The valves and hoses inside a die casting machine's base need a cover against zinc spilled from the furnace above, which is charged with ingots from behind. Measured from the middle of the base's front edge at floor level, the side frames' caps begin 310 mm to either side with their tops at 685 mm, two cross beams 60 mm wide are centred 690 and 1110 mm back with their tops at 678.65 mm, and two furnace bearers 100 mm wide lie directly above those beams with their undersides at 685 mm. The furnace reaches from 620 to 1180 mm back, the heater guard on its back reaches to 1242 mm, and the base ends at 1250 mm; furnace and zinc bring down an estimated 320 kg × 9.81 = 3.1 kN, and 30 machines are built a year.

Spilled metal must not fall through and the furnace's weight must reach the beams. One plate of S235 with a lip does both, for spills up to what the lip holds. It is laser-cut to 618 × 670 mm and has no holes through which zinc could reach the hoses. The gap between the caps is 620 mm, and welding draws the frames together, so a plate of the full width might not drop in; unbroken welds to the caps close the 1 mm at each side, and must be ground flush where the bearers cross.

The thickness follows from the levels: 685 − 678.65 = 6.35 mm. The plate's top is then flush with the side caps, so the bearers lie flat across both. Since each bearer stands over a beam, the plate passes the weight down there and doesn't have to carry it across the gap between the beams.

It runs from 600 to 1270 mm back. That is 20 mm ahead of the furnace and 1270 − 1242 = 28 mm behind the heater guard's face, so the plate stands out 20 mm behind the base. If it stopped 20 mm inside the base's end, at 1230 mm, it would be 12 mm short of that face, and zinc that runs down the guard would miss it on the side where ingots go in.

On a flat plate, zinc that lands ahead of the front bearer or behind the rear one would run off the nearest edge. So flat bar of 25 × 5 mm stands on edge all round it, broken only where the bearers cross. The bar is welded to the plate along its inner side, which keeps the 1 mm at the caps free until the plate is in. Its ends stop 1 mm short of the bearers and are welded to them, and these welds also fill the hollow under the bearers' rounded lower edges. The plate then holds about 0.5 L ahead of the front bearer, 5 L between the bearers and 1.6 L behind; a larger spill still runs over. This tray has no drain, so it must be kept dry whenever there is molten zinc above it: water caught under the metal flashes to steam and throws it out.

Welded to both caps and to the beams, the plate also stiffens the frame against racking. It is painted after welding.

The part in CadQuery (millimetres):

```python
"""Deck.

The origin is the middle of its front edge, on its underside: 600 mm back
and 678.65 mm up from the brief's datum. y runs back and z up.
"""

import cadquery as cq

PL6 = 6.35
BASE_W = 810
BASE_D = 1250
SIDE_W = 95
INNER_X = BASE_W / 2 - SIDE_W
DECK_Y = 600
BEARER, BEARER_Y = 100, (690, 1110)
LIP_T, LIP_H = 5, 25  # flat bar on edge, welded along its inner side
GAP = 1  # to each side cap and bearer, closed by the welds
DECK_W = 2 * (INNER_X - GAP)
DECK_L = BASE_D - DECK_Y + 20  # ends behind the heater guard

inside = cq.Workplane("XY", origin=(0, LIP_T, PL6)).box(
    DECK_W - 2 * LIP_T, DECK_L - 2 * LIP_T, LIP_H, centered=(True, False, False)
)
crossings = (  # where the bearers break the lip
    cq.Workplane("XY", origin=(0, 0, PL6))
    .pushPoints([(0, y - DECK_Y) for y in BEARER_Y])
    .box(2 * INNER_X, BEARER + 2 * GAP, LIP_H, centered=(True, True, False))
)

result = (
    cq.Workplane("XY")
    .box(DECK_W, DECK_L, PL6 + LIP_H, centered=(True, False, False))
    .cut(inside)
    .cut(crossings)
)
```
